- Sliding catch that holds a centrifuge's lid shut until its button is pushed 2.5 mm inward.
- Datum: inner face of the shut lid's tab, y positive inward; heights from the pocket's floor; mm.
- Tab: 2 thick, lower edge 2.7 high, with the way to the button beneath it; window 12.8 wide, 4.5 to 8.1 high. Shutting must push the catch aside; a 15 N upward pull must not.
- ABS pocket: 17.2 wide, 12.1 high, open in front.
- Return spring: 4 outside, 3.2 inside, axis 7.1 high, front end at y 2.5; 3.5 to 5.0 N.
- Button: slot 16.4 × 1.8, centred 1.2 high, y −5.5 to −11.5. Under it a strap spans the first 2, then a 2.6 window. Takes a 50 N push.
- Guide tail, below: post 5.4 × 6.8, top 0.2 high at y 5.7; its 2.2 screw reaches 4.5 high.
- 10,000 a year; drips, 5 to 40 °C.

A catch that resists 15 N but yields to a shutting lid needs a tooth with two different faces. The underside is square to the lid's lift and overlaps the tab by 1.5 mm, so pulling doesn't drive it back. The top slopes 36.5° from vertical, so the descending tab does. The 2.5 mm travel clears the tab by 1.0 mm. At the tooth's 11 × 3.2 mm root, 15 N at the tip gives 15 × 2 / 18.8 = 1.6 MPa.

I mould it in acetal, which slides well on ABS. The 16.6 mm plate has 0.3 mm of play each side.

The stem is slightly oversize in the button's slot, so the button doesn't rattle, and a 0.6 mm barb hooks behind the strap. A lug on the heel gives the tail's screw 4.3 mm of depth and stays 0.4 mm under the spring. That screw joint carries the 50 N push and must be tested. A tapered peg centres the spring.

The mould parts at the plate's back. One slide from below forms barb and screw hole.

The part in CadQuery (millimetres):

```python
"""Latch, at rest: y runs inward from its plate's front face, 0.5 mm inward of the tab's inner face; z runs up from its underside, 0.2 mm above the pocket's floor."""

import cadquery as cq

WALL = 2.4
DRAFT = 0.6
RING_Z = 75
CATCH_Z = 65
LATCH_AT = cq.Vector(0, -65.3, 60.7)
LATCH_W = 16.6
LATCH_T = 2
LATCH_H = 9
SLIDE_PLAY, STEM, TOOTH, TOOTH_W = 0.2, 12, 2, 11
LUG_W = 5.4
LUG_L = 6.8
LUG_H = 4.5
LUG_Y = 5.2
POCKET = (LATCH_W + 3 * SLIDE_PLAY, LATCH_AT.z - SLIDE_PLAY, RING_Z - WALL)  # width, floor, ceiling
SPRING_Z = 6.9
BUTTON_GAP = 6
SNAP_Y = 2
SNAP_W = 5
SNAP_L = 2.6
SNAP_H = 0.6
PILOT_22 = 1.75


def make_latch():
    tooth_z, top = CATCH_Z + 0.3 - LATCH_AT.z, POCKET[2] - 0.4 - LATCH_AT.z
    latch = (
        cq.Workplane("YZ")
        .polyline([(0, 0), (LATCH_T, 0), (LATCH_T, top), (1, top), (1, LATCH_H), (0, LATCH_H - 0.8)])
        .close()
        .extrude(LATCH_W / 2, both=True)
    )
    for y, length in ((0, STEM), (LATCH_T, LATCH_T - LUG_Y - LUG_L / 2)):  # stem and heel
        latch = latch.union(
            cq.Workplane("XZ", origin=(0, y, 0))
            .rect(LATCH_W, LATCH_T, centered=(True, False))
            .extrude(length, taper=DRAFT)
        )
    tooth = (
        cq.Workplane("YZ")
        .polyline([(0, tooth_z), (0, tooth_z + 3.2), (-TOOTH, tooth_z + 0.5), (-TOOTH, tooth_z)])
        .close()
        .extrude(TOOTH_W / 2, both=True)
    )
    catch = -BUTTON_GAP - SNAP_Y - 0.2
    snap = (
        cq.Workplane("YZ")
        .polyline([(catch, 0.2), (catch, 0.1 - SNAP_H), (catch - 0.4, 0.1 - SNAP_H), (catch + 0.4 - SNAP_L, 0.2)])
        .close()
        .extrude(SNAP_W / 2, both=True)
    )
    lug = (
        cq.Workplane("XZ", origin=(0, LATCH_T, LATCH_T / 2))
        .rect(LUG_W - 0.8, LUG_H - LATCH_T / 2, centered=(True, False))
        .extrude(LATCH_T - LUG_Y - LUG_L / 2, taper=DRAFT)
    )
    pilot = cq.Workplane("XY", origin=(0, LUG_Y, 0)).circle(PILOT_22 / 2).extrude(LUG_H, both=True)
    spring_seat = cq.Solid.makeCone(1.45, 1.2, 2, cq.Vector(0, LATCH_T, SPRING_Z), cq.Vector(0, 1, 0))
    return latch.union(tooth).union(snap).union(lug).cut(pilot).union(cq.Workplane(obj=spring_seat))


result = make_latch()
```
